Two parallel rails, 58 mm apart, carry the moving sled of a bench autosampler, and 600 are needed a year. Measured from the inner face of the motor-end block, each sits in a 12 mm bore 6 mm deep, with a clearance hole for an M4 screw behind it, and runs to a second block whose inner face is at 330 mm and whose 12 mm bore goes through its 12 mm thickness; that block shifts by up to 1.5 mm either way as the plastic deck between them warms. The sled rides on dry polymer bushes of 12.05 mm bore, at 250 mm/s, in air that may carry acid vapour, and when the arm snags one rail takes 134 N at mid-span, where it may bend by 0.6 mm.

Acid vapour and dry bushes call for a smooth bar that doesn't rust, so this is 316 stainless, turned, ground to 11.98 mm and passivated. That leaves 0.07 mm in the bushes.

Taken as a beam on two supports, 134 N at the middle of 330 mm bends it by 134 x 330³ / (48 x 193,000 x 1011) = 0.51 mm. The stress is 11,055 / 169 = 65 MPa. Both are within limits, and the first leaves little to spare: an 11 mm bar would bend by 0.72 mm.

The length is 345 mm: 6 mm in the fixed seat, 330 mm between the blocks and 9 mm in the far one. With 1.5 mm of movement it keeps at least 7.5 mm of hold there and never reaches the bore's outer end.

Only the fixed end has a thread, M4 and 10 mm deep. Both ends are chamfered 0.5 mm, so they enter the bushes without scraping them.

The model, in CadQuery:

```python
"""Rail. The origin is the middle of its fixed end, 6 mm behind the inner face of the motor-end block; +Z runs toward the far block."""

import cadquery as cq

LEAD_IN = 0.5
PITCH = {2.5: 0.45, 3: 0.5, 4: 0.7, 5: 0.8, 6: 1, 8: 1.25}
TRAVEL = 118  # the sled's, each way from mid-span
RAIL_D = 12
RAIL_SEAT = 6
RAIL_FLOAT = 9
SLED_L = 76
BUSH_FLANGE = 1
BUFFER_L = 8
END_X = TRAVEL + SLED_L / 2 + BUSH_FLANGE + BUFFER_L
RAIL_L = 2 * END_X + RAIL_SEAT + RAIL_FLOAT


def core_depth(size, depth):
    return depth + 3 * PITCH[size]


def tapped(face, size, depth):
    """Blind tapped holes, drilled three pitches deeper than their thread."""
    return face.cboreHole(size - PITCH[size], size, depth, core_depth(size, depth))


rail = (
    cq.Workplane("XY")
    .circle((RAIL_D - 0.02) / 2)
    .extrude(RAIL_L)
    .edges("%CIRCLE")
    .chamfer(LEAD_IN)
)
rail = tapped(rail.faces("<Z").workplane(), 4, 10)

result = rail
```
